Between a clamp screw and a survey pole sits this piece. It must not scuff the pole, so it stands still while the screw turns behind it. Poles are metal, 25.4 to 38.1 mm in diameter, and the thrust reaches 1,000 N.

Datum: the face towards the pole. The screw ends in a 6.2 mm journal, 4.5 mm long, and pushes through a washer of 12 mm outside diameter. A 9 mm washer, 0.8 mm thick, and a screw head 7.6 mm across and 2.2 mm high keep the piece on from the front. Neither may touch the pole. When open, the piece retires into a recess 21.5 mm wide that leaves it 7 mm of depth. The washer behind it takes 1.6 mm of the journal. Wet and gritty; 1,500 a year.

Glass-filled nylon is softer than the pole's metal and still takes the thrust. It is moulded, and its outside has 1° of draft. A straight pocket and hole would grip their core, so both have 1° too, opening towards the pole: the pocket from 9.6 mm at its floor to 9.74 mm at the face, the hole from 6.5 mm at the back to 6.59 mm at the pocket.

The pad is 18 mm across and 6.5 mm thick, which fits the recess. Its face is flat, so it suits every pole size and any angle it turns to. The price is a line contact, an estimated 130 MPa at full thrust, which has to be tested.

A pocket in the face, 9.6 mm wide at its floor and 4 mm deep, takes the 9 mm washer and the screw head. Together they are 3.0 mm high, and they stay about 0.6 mm below the face under load.

That leaves a 2.5 mm web. With the 1.6 mm washer it fills 4.1 mm of the 4.5 mm journal, so the pad keeps 0.4 mm of play and turns freely on its 6.5 mm hole. The back edge is rounded to 2.5 mm.

The model, in OpenSCAD:

```openscad
// Pad.

$fn = 96;

pad_d = 18;
pad_t = 6.5;
pad_edge = 2.5;
pad_web = 2.5;
pad_hole = 6.5;
pad_recess = 9.6;

eps = 0.01;

// How far a face at that angle falls back.
function lean(length, angle = 0.5) = length * tan(angle);

// The core of the pocket and the hole, drafted to draw out towards the pole
pocket = pad_t - pad_web;

module core() {
    mouth = pad_recess / 2 + lean(pocket, 1);
    polygon([
        [-eps, -eps], [mouth, -eps], [mouth, 0], [pad_recess / 2, pocket],
        [pad_hole / 2 + lean(pad_web, 1), pocket], [pad_hole / 2, pad_t],
        [pad_hole / 2, pad_t + eps], [-eps, pad_t + eps]
    ]);
}

// Half section, with the top edge rounded between the drafted wall and the top
module section() {
    steps = 24;
    edge_z = pad_t - pad_edge;
    edge_x = pad_d / 2 - lean(edge_z, 1) - pad_edge / cos(1);
    polygon(concat(
        [[0, 0], [pad_d / 2, 0]],
        [for (i = [0 : steps])
            let (a = 1 + 89 * i / steps)
            [edge_x + pad_edge * cos(a), edge_z + pad_edge * sin(a)]],
        [[0, pad_t]]
    ));
}

module pad() {
    rotate_extrude()
        difference() {
            section();
            core();
        }
}

pad();
```
